Each finger of a small robot hand swings on a pivot that must neither bind nor work loose over three years of daily use. Design that pivot piece; we need 1,000 a year.

It is held in a printed plastic block, in a reamed 4.0 mm bore that runs 11.1 mm through, from a boss face 6.8 mm across (the datum) to the block's far side. Beyond the boss face swings the finger link, of nominally 3 mm plastic sheet that may come 8% thick, with a reamed 5.0 mm hole. The link must stay at least 0.4 mm off the boss face, because another moving piece lies flush with it.

An M3 screw passes through everything from the far side. Its locknut, with a 7.5 mm flange, is tightened to 0.3 N m outside the link. The link swings 92 degrees under up to 70 N across the pivot.

The nut must be tight while the link stays free, so the clamping force has to pass through this piece and not through plastic. I turn it from free-cutting brass, which runs well on plastic without oil.

The spigot is 11.3 mm long, right through the block and 0.2 mm proud of its far side, so that the screw's head and the nut pull against metal. At the block's own 11.1 mm it would have nothing to spare: a printed block easily comes 0.1 mm too long, and then the head would bear on plastic, which creeps and lets the screw go slack. With such a block the spigot still stands 0.1 mm proud. At 0.3 N m an M3 screw pulls about 500 N. The spigot's ring, 4.035 mm outside and 3.1 inside, has 5.2 mm² and sees 95 MPa. Its chamfered end, 3.735 mm outside, has only 3.4 mm² under the screw's head and sees 147 MPa, which half-hard brass bar bears. The 0.035 mm over the bore holds it fast in the block.

A flange, 7 mm across and 0.5 mm thick, seats on the boss and keeps the link off it. The journal is 4.96 mm in diameter, 0.04 under the link's hole, and 3.3 mm long. Sheet at 3.24 mm therefore still swings. Spigot and bore are turned in one set-up, so that they are concentric, and the journal in a second.

The part in build123d (millimetres):

```python
"""Knuckle bush."""

from collections import namedtuple
from build123d import *

PLATE_T, BLADE_T = 3, 2.5  # plastic sheet: the finger link, and the moving piece that lies flush with the boss face
RUN_PLAY = 0.04  # off a journal in a reamed hole
PRESS_PLA = 0.035
BLOCK_W = 7
PIVOT_SEAT, PIVOT_D, PIVOT_BORE, PIVOT_FLANGE, PIVOT_FLANGE_T, END_PLAY = 4, 5, 3.1, 7, 0.5, 0.3  # the end play leaves the thickest stock sheet free
BUSH_FLANGE_T = 0.4
STRUT_T = 1
STRUT_PLAY = 0.1
PIVOT_JOURNAL, BUSH_JOURNAL = PLATE_T + END_PLAY, STRUT_T + 2 * STRUT_PLAY
BLADE_X = BLOCK_W / 2 + BUSH_JOURNAL + BUSH_FLANGE_T
FLANGE_X = BLADE_X + BLADE_T  # where the pivot bushes' flanges seat
SPIGOT_PROUD = 0.2  # past the block's far side: keeps the screw's head off a block that comes long
KNUCKLE_SPIGOT = BLOCK_W / 2 + FLANGE_X + SPIGOT_PROUD
UP = (Align.CENTER, Align.CENTER, Align.MIN)
DOWN = (Align.CENTER, Align.CENTER, Align.MAX)
Bush = namedtuple("Bush", "seat spigot press flange flange_t d journal bore edge")
KNUCKLE_BUSH = Bush(PIVOT_SEAT, KNUCKLE_SPIGOT, PRESS_PLA, PIVOT_FLANGE, PIVOT_FLANGE_T, PIVOT_D, PIVOT_JOURNAL, PIVOT_BORE, 0.15)
b = KNUCKLE_BUSH

with BuildPart() as bush:
    Cylinder((b.seat + b.press) / 2, b.spigot, align=DOWN)
    Cylinder(b.flange / 2, b.flange_t, align=UP)
    Cylinder((b.d - RUN_PLAY) / 2, b.flange_t + b.journal, align=UP)
    rims = bush.edges().filter_by(GeomType.CIRCLE).sort_by(Axis.Z)
    chamfer([rims[0], rims[-1]], b.edge)
    Hole(b.bore / 2)

result = bush.part
```
